We need the last gear of a toy motor, which also carries an output disc on each side. Depths are from its middle plane.

A nylon idler with 13 teeth, module 0.9, profile shift 0.3, drives it at 15.02 mm between axes, over depths -1.9 to 3.6. The output must turn 13/20 as fast as the idler.

Each disc should rest at depth 4.85. It has four radial slots at 45 degrees to its cross axes, 2.32 mm wide at the mouth, from radius 4.7 to 9.6, with their floor at 9.6. Near the centre it has a bore of radius 3.7 and, on the cross axes, ledges at 6.6, 2.6 wide and reaching out to radius 4.24. Pins that snap into it at radius 8 on the same axes stand out of its inner face to depth 4.1. Discs must push on without tools and stay on. A 4.8 mm axle passes through the middle.

Stall torque is 0.5 N m, shared by the discs. Greased, indoors. One per motor, 100,000 a year.

The ratio calls for 20 teeth, and the distance for a profile shift of -0.1. At stall the teeth carry 0.5 / 0.009 = 56 N over 5.5 mm of face, or about 35 MPa at the root with a form factor of 0.32. Acetal yields near 65, runs well against nylon, and is springy enough for hooks, so one injection moulding does all three jobs.

Four dogs on each side, 2.4 wide at the root, fill the discs' slots and carry the torque at about 10 N each. Feet on the dogs stop the discs at 4.85. The dogs end at 9.0, which leaves 0.6 for the gates on their tips.

Two hooks a side only hold the disc on. They taper from 3 to 2.2 wide at the barb, so the mould's halves shut on a slope. The pairs stand crosswise, so each half can reach through the 1.8 web and form the other side's barbs. A 4.9 hole passes the axle.

CAD program (build123d, mm):

```python
"""Hub gear."""

from collections import namedtuple
from functools import cache
from math import acos, cos, degrees, pi, radians, sin, tan
from build123d import *

PITCH = 8
DRAFT, BOSS_DRAFT = 0.6, 1.5  # walls lean from each parting
SHUT_OFF = 3  # lean of the edges at which the halves of a mould shut on each other
BEAM_W = 7.9  # width of the toy's beams, along their holes
HOLE_D = 4.9  # passes the axle
RECESS_DEPTH = 0.8
SLIP = 0.15  # least play of a moulded slip fit
LEAD_IN = 0.3
HUB_FACE = 11
JOURNAL_END = PITCH - BEAM_W / 2 + RECESS_DEPTH  # each disc's inner face, behind which its pins snap
HUB_RIM_D, HUB_WEB = 12.6, 0.9  # the hub gear is dished on both sides
DOG_T = 2.4
DOG_IN = 4.8
DOG_OUT = 7.4
DOG_END = 9
DOG_FOOT_W, DOG_FOOT_T = 4.2, 1  # each disc stops on the dogs' feet
HOOK_R, HOOK_W, BARB, LEDGE, HOOK_END = 3.6, 3, 0.6, 6.6, 8  # two tapered hooks hold each disc on
HOOK_WAY = 5.6  # the web is open under each barb out to here
GEAR_HALF = 3.6
Teeth = namedtuple("Teeth", "z m shift addendum swell", defaults=(0, 1, 0))
PRESSURE, DEDENDUM, ROOT_ARC = radians(20), 1.3, 0.45  # depths in modules
BACKLASH = 0.05  # in each mesh
HUB_GEAR = Teeth(20, 0.9, -0.1)


def involute(angle):
    return tan(angle) - angle


def polar(origin, radius, angle):
    return origin[0] + radius * cos(radians(angle)), origin[1] + radius * sin(radians(angle))


HUB = (0, 0)
CATCH = LEDGE + SLIP


def drafted(sketch, start, end, draft=DRAFT):
    """The sketch drawn from z = start to z = end, narrowing as it goes."""
    plane, solids = Plane((0, 0, start), z_dir=(0, 0, 1 if end > start else -1)), []
    for face in sketch.faces():
        prism = Solid.extrude(Pos(0, 0, start) * face, (0, 0, end - start))
        solids.append(prism.draft([f for f in prism.faces() if abs(f.normal_at().Z) < 0.5], plane, draft))
    return Compound(solids)


def post(at, d, start, end, draft=DRAFT):
    """A round boss or core pin along z, d across at its start."""
    plane, length = Plane((*at, start), z_dir=(0, 0, 1 if end > start else -1)), abs(end - start)
    return Solid.make_cone(d / 2, d / 2 - length * tan(radians(draft)), length, plane) if draft else Solid.make_cylinder(d / 2, length, plane)


def rectangle(x0, x1, y0, y1, radius=0):
    with BuildSketch() as shape:
        with Locations(((x0 + x1) / 2, (y0 + y1) / 2)):
            Rectangle(x1 - x0, y1 - y0)
        if radius:
            fillet(shape.vertices(), radius)
    return shape.sketch


def toothed(teeth, start, end):
    """Involute teeth with round roots from z = start to z = end, the first on +x."""
    pitch = teeth.m * teeth.z / 2
    base, tip, root = pitch * cos(PRESSURE), pitch + teeth.m * (teeth.addendum + teeth.shift), pitch - teeth.m * (DEDENDUM - teeth.shift)
    thick = pi / 2 + 2 * teeth.shift * tan(PRESSURE) - (BACKLASH / 2 + teeth.swell) / teeth.m
    half = lambda r: degrees(thick / teeth.z + involute(PRESSURE) - involute(acos(min(base / r, 1))))
    heel, step, outline = root + ROOT_ARC * teeth.m, 360 / teeth.z, []
    foot = base if base > heel + 0.1 else heel
    for k in range(teeth.z):
        on = lambda r, side, tooth=k: polar(HUB, r, tooth * step + side * half(r))
        for side in (-1, 1):
            outline.append(Edge.make_three_point_arc(on(foot, side), on((foot + tip) / 2, side), on(tip, side)))
            if foot > heel:
                outline.append(Edge.make_line(on(heel, side), on(foot, side)))
        outline += [Edge.make_line(on(tip, -1), on(tip, 1)), Edge.make_three_point_arc(on(heel, 1), polar(HUB, root, (k + 0.5) * step), on(heel, -1, k + 1))]
    return Solid.extrude(Pos(0, 0, start) * Face(Wire(outline)), (0, 0, end - start))


def round_hub(sketch, count, angle=0):
    """Copies of a sketch, evenly spaced round the hub's axis."""
    return Sketch([(Rot(0, 0, angle + 360 * k / count) * sketch).face() for k in range(count)])


def hook_taper(end):
    """The wedge that bounds a pair of hooks, from the web's far face upward."""
    return drafted(rectangle(-HOOK_WAY, HOOK_WAY, -HOOK_W / 2, HOOK_W / 2), -HUB_WEB, end, SHUT_OFF).solid()


def on_side(shape, side):
    """Stands a shape on the hub gear's near side (1) or, crosswise to that, on its far side (-1)."""
    return Rot(0, 0, 45 - 45 * side) * Rot(90 - 90 * side, 0, 0) * shape


def hook_ways(side):
    """The room under the two barbs of one side, through which the mould forms them."""
    return [on_side(way, side) for way in (hook_taper(CATCH) - post(HUB, 2 * HOOK_R, -HUB_WEB, CATCH, 0)).solids()]


@cache
def hook_pair():
    """Two springy arms that rise from the hub gear's web, barbs outward."""
    r = HOLE_D / 2
    with BuildPart() as hooks:
        with BuildSketch(Plane.XZ):
            Polygon((r, 0), (HOOK_R, 0), (HOOK_R, CATCH), (HOOK_R + BARB, CATCH), (HOOK_R + BARB, CATCH + 0.2), (HOOK_R - 0.1, HOOK_END), (r + 0.1, HOOK_END), align=None)
        revolve(axis=Axis.Z)
        add(hook_taper(HOOK_END), mode=Mode.INTERSECT)
    return hooks.part


dogs = round_hub(rectangle(DOG_IN, DOG_OUT, -DOG_T / 2, DOG_T / 2, 0.5), 4, 45)
feet = round_hub(rectangle(DOG_OUT - DOG_FOOT_T, DOG_OUT, -DOG_FOOT_W / 2, DOG_FOOT_W / 2, 0.3), 4, 45)
with BuildPart() as gear:
    add(toothed(HUB_GEAR, -GEAR_HALF, GEAR_HALF))
    add([post(HUB, HUB_RIM_D, s * GEAR_HALF, s * HUB_WEB, BOSS_DRAFT) for s in (1, -1)], mode=Mode.SUBTRACT)
    Hole(HOLE_D / 2, HUB_FACE)  # an axle passes from one disc to the other
    for s in (1, -1):
        add(hook_ways(s), mode=Mode.SUBTRACT)
        add(on_side(hook_pair(), s))
        add([drafted(dogs, 0, s * DOG_END), drafted(feet, s * GEAR_HALF, s * JOURNAL_END)])
    chamfer([e for k in (0, -1) for e in gear.edges().group_by(Axis.Z)[k]], LEAD_IN)

result = gear.part
```
